A robot's camera sits in a two-part plastic pod that must keep out splashes to IP54. Seal the joint between its halves; 600 pods a year.

Seen from above, the joint is a rectangle of 51 x 64 mm outside, with 16 mm corner radii. The lower half has an upright lip, from 1.2 to 2.4 mm inside that outline. The upper half has a recess over it that begins 0.95 mm inside the outline. When the pod is shut, 0.7 mm is left between the lip's top and the recess's roof.

In the middle of one 64 mm side the pod's neck comes through. A rubber seal sits round it, about 32.5 mm wide at this height, and your part must close against it on both sides.

One small screw holds each half, so the closing force must stay low. The pod is opened now and then for service.

Two small screws can't squeeze solid rubber all round a thin plastic rim, so I use closed-cell foam. A 1 mm sheet pressed to 0.7 mm is squeezed by 30%, which closes the joint with little force.

The strip is 1.65 mm wide. Its outer edge follows the recess at 0.95 mm, so that it just goes in, and its inner edge lies 2.6 mm inside the outline. So it covers the 1.2 mm lip with 0.2 mm or more to spare on each side.

It is a loop with one gap of 31.6 mm for the neck. The neck's seal is about 0.9 mm wider, so both ends of the foam are pushed against it and no slit stays open.

So thin a strip won't stay put by itself. The sheet is self-adhesive. Before the pod is fitted, the gasket is laid in the recess of the upturned upper half, sticky side up, and the lower half is pressed on. So the recess centres it, and it sticks to the lip, where it stays when the pod is opened. It is cut flat, without a mould.

The model, in CadQuery:

```python
"""Pod gasket. Stuck on the lip of the lower half, the cup; both ends butt against the neck's seal.
The origin lies 46 mm outside the middle of the joint's neck side, level with the lip's top; x points from there into the pod."""

import cadquery as cq

POD_SEAM = -41
POD_WALL = 2.4
POD_NECK = 30
FOAM, FOAM_GAP = 1, 0.7  # the flat gaskets, free and fitted
CUP_ROWS = ((POD_SEAM, 46, 97, 64), (-78, 46.8, 95.5, 62), (-115, 48, 92.5, 57))
SPINE = (52, 59)
POD_REBATE = (0.95, 2 + FOAM_GAP)


def pod_rim(inset, thickness):
    _, x0, x1, width = CUP_ROWS[0]
    return (
        cq.Workplane("XY")
        .center((x0 + x1) / 2, 0)
        .rect(x1 - x0 - 2 * inset, width - 2 * inset)
        .extrude(thickness)
        .edges("|Z")
        .fillet(width / 4 - inset)
    )


thickness = FOAM

neck = cq.Workplane("XY").rect(2 * SPINE[1], POD_NECK + 1.6).extrude(thickness)

result = (
    pod_rim(POD_REBATE[0], thickness)
    .cut(pod_rim(POD_WALL + 0.2, thickness))
    .cut(neck)
)
```
